We need a gear wheel that turns the input of a hollow reducer in a robot's forearm drive, 1,500 a year. Take the reducer's input face as datum. It has a centring recess 60 mm across and 3 mm deep, and six M4 threads on a 70 mm circle. The motor's pinion has 37 teeth of module 1.25 on an axis 75 mm away, and reaches from 11 mm behind the face to 1 mm past it. A fixed wall stands 9 mm behind the face, in a chamber 110 mm across. A sleeve of 54 mm diameter passes through the middle and turns at another speed. The wheel runs in grease at 2,150 rpm with 4.5 N·m at peak.

The 75 mm centre distance at module 1.25 calls for 120 teeth, so this wheel has 83. It shares no factor with the pinion's 37, which spreads wear over all the teeth.

The wall allows less than 9 mm, so the wheel is 8 mm thick and runs 1 mm clear. Screw heads can't stand out, so the M4 heads sink 4.5 mm and 3.5 mm of steel stays under them. A pilot of 59.96 mm, 2.5 mm long, centres the wheel without touching the bottom of the recess. The 55 mm bore clears the sleeve by 0.5 mm all round.

The tooth force is only 4.5/0.052 = 87 N. I still choose 16MnCr5, turned, hobbed, case-hardened and ground, because the gear sits deep in the arm and should outlast the reducer. The tip diameter of 106.25 mm leaves almost 2 mm to the chamber wall.

CAD program (CadQuery, mm):

```python
"""J4 gear, with its axis on z. The reducer's input face lies at z = 166, the reducer beyond it toward +z, and the fixed wall at z = 157."""

import math
import cadquery as cq

SLIP = 0.04
CLEAR, SINK = 4.5, 8  # M4: ISO 273 medium, ISO 4762
MODULE, TEETH, Z0, Z1 = 1.25, 83, 158, 166
BACKLASH = 0.06
J4_BORE = 55
CHAMFER = 0.3


def polar(radius, angle):
    return radius * math.cos(math.radians(angle)), radius * math.sin(math.radians(angle))


def teeth(module, count, value=0, backlash=BACKLASH):
    """Involute teeth of 20 degrees, one of them on +x."""
    pitch, pressure = module * count / 2, math.radians(20)
    base, root = pitch * math.cos(pressure), pitch - 1.25 * module
    tip = pitch + module

    def half(radius):
        angle = math.acos(min(base / radius, 1))
        return math.degrees((math.pi * module / 2 - backlash) / (2 * pitch) + math.tan(pressure) - pressure - math.tan(angle) + angle)

    outline = cq.Workplane("XY", origin=(0, 0, value)).moveTo(*polar(root, -half(root)))
    for k in range(count):
        at = 360 * k / count
        outline = (
            outline
            .threePointArc(polar(pitch, at - half(pitch)), polar(tip, at - half(tip)))
            .lineTo(*polar(tip, at + half(tip)))
            .threePointArc(polar(pitch, at + half(pitch)), polar(root, at + half(root)))
        )
        if k < count - 1:
            outline = outline.lineTo(*polar(root, at + 360 / count - half(root)))
    return outline.close()


J4_GEAR_PILOT = 60 - SLIP
J4_GEAR_PCD = 70

# Two cones that break the ends of the teeth
end_radius = MODULE * (TEETH + 2) / 2 - CHAMFER
half_width = (Z1 - Z0) / 2
blank = (
    cq.Workplane("XZ")
    .polyline([(0, Z0), (end_radius, Z0), (end_radius + half_width, Z0 + half_width), (end_radius, Z1), (0, Z1)])
    .close()
    .revolve(360, (0, 0), (0, 1))
)

gear = teeth(MODULE, TEETH, Z0).extrude(Z1 - Z0).intersect(blank)

# Reducer pilot and bore
pilot = cq.Workplane("XY", origin=(0, 0, Z1)).circle(J4_GEAR_PILOT / 2).extrude(2.5)
gear = (
    gear.union(pilot)
    .faces(">Z").workplane(origin=(0, 0, Z1 + 2.5)).hole(J4_BORE)
    .faces("<Z or >Z").edges(cq.selectors.BoxSelector((-31, -31, Z0 - 1), (31, 31, Z1 + 3)))
    .chamfer(CHAMFER)
)

# Reducer input screws
result = (
    gear.faces("<Z").workplane(origin=(0, 0, Z0))
    .polarArray(J4_GEAR_PCD / 2, 0, 360, 6)
    .cboreHole(CLEAR, SINK, 4.5)
)
```
